An android's head nods in this bracket, which stands on the neck's turntable. Datum: centre of the turntable's top face, y to the back.

- Turntable: 68 mm across, four M3 threads on 34 mm (across) by 18 mm.
- Nod axis: crosswise, at y 12, 33 mm up.
- A cradle with the servo hangs between. On the left, the servo's disc horn, 23 mm across, ends 27 mm from the centre; it has four M3 threads on a 14 mm circle.
- On the right, a flanged 4 x 8 x 3 mm bearing carries the cradle's stub, also 27 mm out.
- Working range ±25°. A padded pin on the cradle, 6 mm across, stands on the right, 18 mm straight ahead of the axis, and must be stopped at 29° each way.
- Leaning back, the cradle's heel also needs an edge to land on, at y 16, at turntable level.
- Torque: 0.8 N m held, 3.4 N m at stall.
- 100 a year.

Both sides of the nod axis need support, so the shape is a U: a floor on the turntable and a cheek on each side, 54 mm apart inside. I cut it by laser from 2.5 mm aluminium 5052-H32, which bends well, fold it with a 2.5 mm inside radius and anodise it black.

The left cheek has four clearance holes for the horn. The right one has the bearing's seat, reamed to 7.99 mm only after bending, so that the fold's error doesn't tilt the axis. The bearing goes in from outside, and its flange rests on the cheek.

An arc slot, 7 mm wide, stops the padded pin. At stall the pin presses with 3.4 N m / 18 mm = 190 N, so I leave 10.5 mm of metal on both sides of the slot. The floor ends 16 mm behind the centre, where the heel lands.

CAD program (build123d, mm):

```python
"""Pitch yoke, drawn in the head's coordinates: the datum, the centre of the turntable's top face, lies at x 0, y 10, z -149."""

import math
from build123d import *

EYE_LINE, NECK_Y = 315, 10
TABLE_TOP = 166
DISC_HOLE_R = 7
PITCH_Y = 22
PITCH_Z = -116
BRACKET_T, YOKE_X, YOKE_Y, YOKE_FLOOR = 2.5, 27, (-6, 26), TABLE_TOP - EYE_LINE
YOKE_CHEEK = [(-6, -140), (-10, -132), (-10, -100), (-2, -92), (20, -92), (34, -107), (34, -124), (26, -140)]  # y, z
YOKE_SCREWS = (34, 18)
PITCH_STOP = 29
STOP_R = 18
STOP_PAD = (6, 4)
IDLER_SEAT = 7.99
X = Vector(1, 0, 0)
UP = (Align.CENTER, Align.CENTER, Align.MIN)
CUT, KEEP = Mode.SUBTRACT, Mode.INTERSECT


def peg(at, along, d, length, mode=Mode.ADD):
    with Locations(Plane(at, z_dir=along)):
        Cylinder(d / 2, length, align=UP, mode=mode)


def slab(sketch, x0, x1, mode=Mode.ADD):
    """Extrudes a side view (y, z) from x0 to x1."""
    extrude(Plane.YZ.offset(x0) * sketch, amount=x1 - x0, dir=X, mode=mode)


def outline(*corners, radius=0):
    with BuildSketch() as sketch:
        Polygon(*(corners if sum(a[0] * b[1] - a[1] * b[0] for a, b in zip(corners, corners[1:] + corners[:1])) > 0 else corners[::-1]), align=None)
        if radius:
            fillet(sketch.vertices(), radius)
    return sketch.sketch


def around(radius, angle, z=0, y=0):
    """The point that lies angle degrees from the front, on a circle about (0, y)."""
    return Vector(radius * math.sin(math.radians(angle)), y - radius * math.cos(math.radians(angle)), z)


def corners(width, depth):
    return [(u * width / 2, v * depth / 2) for u in (-1, 1) for v in (-1, 1)]


DISC_HOLES = [around(DISC_HOLE_R, 45 + 90 * k) for k in range(4)]


def bent_section(path, thickness):
    """A sheet seen along its bends: path is its middle line, and the inside radius is one thickness."""
    with BuildSketch() as sketch:
        with BuildLine():
            FilletPolyline(*path, radius=1.5 * thickness)
        trace(line_width=thickness)
    return sketch.sketch


YOKE_PATH = [(s * (YOKE_X + BRACKET_T / 2), z) for s, z in ((-1, -85), (-1, YOKE_FLOOR + BRACKET_T / 2), (1, YOKE_FLOOR + BRACKET_T / 2), (1, -85))]
CHEEK_CORNER = 5


def yoke_cheek():
    with BuildSketch() as sketch:
        add(outline((YOKE_Y[0], YOKE_FLOOR), *YOKE_CHEEK, (YOKE_Y[1], YOKE_FLOOR)))
        fillet(sketch.vertices().filter_by(lambda v: v.Y > YOKE_FLOOR), CHEEK_CORNER)
    return sketch.sketch


def stop_slot():
    """The padded pin meets its ends PITCH_STOP degrees from upright."""
    with BuildSketch() as sketch:
        SlotArc(Edge.make_circle(STOP_R, Plane((PITCH_Y, PITCH_Z, 0)), 181.5 - PITCH_STOP, 178.5 + PITCH_STOP), STOP_PAD[0] + 1)
    return sketch.sketch


with BuildPart() as part:
    extrude(Plane.XZ * bent_section(YOKE_PATH, BRACKET_T), amount=40, both=True)
    slab(yoke_cheek(), -40, 40, KEEP)
    with Locations(*[(x, NECK_Y + y, YOKE_FLOOR + BRACKET_T) for x, y in corners(*YOKE_SCREWS)]):
        Hole(1.7, BRACKET_T)
    for p in DISC_HOLES:
        peg((YOKE_X, PITCH_Y + p.X, PITCH_Z + p.Y), X, 3.4, BRACKET_T, CUT)
    peg((-YOKE_X, PITCH_Y, PITCH_Z), -X, IDLER_SEAT, BRACKET_T, CUT)
    slab(stop_slot(), -YOKE_X - BRACKET_T, -YOKE_X, CUT)

result = part.part
```
